A fitting block for the liquid line has to be held beside a condenser's round header, and this part carries it. Measured from the axis of the 20.64 mm header, the block's flat side, 19 mm long, lies 28 mm outward and covers from 1 to 26 mm to the rear. A fitter tightens a nut on the block to 8 N m, about an axis running front to rear. On the core side, flat tubes enter the header with their edges 8 mm in front of and behind its axis, and fins begin 13.5 mm from it. The header's end is still open when this part is fitted. Joints are made at 600 °C, leaving aluminium at 40 MPa yield. 20,000 are needed a year.

The nut's torque tries to tip the block along the header, and a single leg would let the web bend. So the plate is a U whose two legs are both brazed to the header, which closes it into a box.

It is bent from 3.04 mm 3003 brazing sheet and is 70 mm long. Each leg runs level with the header's front or rear and then curls 23° round it, ending in a short lip. The lips stop 0.3 mm outside the tubes' edges and 5 mm from the fins. Since the curls grip past the header's widest point, the plate slides on over the open end.

The web's outer face is 28 mm from the axis, where the block lies on it. They share a flat strip 19 x 6.3 mm, and 8 N m puts 8000 / (6.3 x 19² / 6) = 21 MPa on it. It is the weak spot if the block's rear is pushed outward.

CAD program (FreeCAD, mm):

```python
"""Outlet plate. About the header's axis. With both legs brazed on the header it is a closed box, which takes the nut's torque."""

import math

import FreeCAD as App
import Part
from FreeCAD import Vector

header_d = 20.637
header_r = header_d / 2
braze_gap = 0.05  # a side, filled by the melted cladding
plate_w = 70
clasp_reach, clasp_wrap, clasp_lip = 28, 23, 3.1  # the outlet plate is a U that clasps its header and carries the outlet block
clasp_t, clasp_bend = 3.04, 3.1  # soft-temper sheet, stout enough for the nut's torque
clasp_r = header_r + braze_gap

outer_r = clasp_r + clasp_t
knee_y = clasp_t + clasp_bend - clasp_reach
knee_z = clasp_r - clasp_bend


def point(y, z):
    """A point of the profile, on the plate's end at -x."""
    return Vector(-plate_w / 2, y, z)


def lip_point(r, along):
    """A point on the straight lip, at a distance along it from the end of the saddle of radius r."""
    a = math.radians(90 - clasp_wrap)
    return point(r * math.cos(a) + along * math.sin(a), r * math.sin(a) - along * math.cos(a))


def saddle_mid(r):
    """The middle of the saddle's arc of radius r."""
    a = math.radians(90 - clasp_wrap / 2)
    return point(r * math.cos(a), r * math.sin(a))


def knee_mid(r):
    """The middle of the knee's arc of radius r."""
    a = math.radians(45)
    return point(knee_y - r * math.cos(a), knee_z + r * math.sin(a))


profile = [
    # inner side, from the lip to the back
    Part.LineSegment(lip_point(clasp_r, clasp_lip), lip_point(clasp_r, 0)),
    Part.Arc(lip_point(clasp_r, 0), saddle_mid(clasp_r), point(0, clasp_r)),
    Part.LineSegment(point(0, clasp_r), point(knee_y, clasp_r)),
    Part.Arc(point(knee_y, clasp_r), knee_mid(clasp_bend), point(clasp_t - clasp_reach, knee_z)),
    Part.LineSegment(point(clasp_t - clasp_reach, knee_z), point(clasp_t - clasp_reach, 0)),
    # outer side, back to the lip
    Part.LineSegment(point(clasp_t - clasp_reach, 0), point(-clasp_reach, 0)),
    Part.LineSegment(point(-clasp_reach, 0), point(-clasp_reach, knee_z)),
    Part.Arc(point(-clasp_reach, knee_z), knee_mid(clasp_bend + clasp_t), point(knee_y, outer_r)),
    Part.LineSegment(point(knee_y, outer_r), point(0, outer_r)),
    Part.Arc(point(0, outer_r), saddle_mid(outer_r), lip_point(outer_r, 0)),
    Part.LineSegment(lip_point(outer_r, 0), lip_point(outer_r, clasp_lip)),
    Part.LineSegment(lip_point(outer_r, clasp_lip), lip_point(clasp_r, clasp_lip)),
]

half = Part.Face(Part.Wire([curve.toShape() for curve in profile])).extrude(Vector(plate_w, 0, 0))
plate = half.fuse(half.mirror(Vector(0, 0, 0), Vector(0, 0, 1))).removeSplitter()

result = plate
Part.show(result)
```
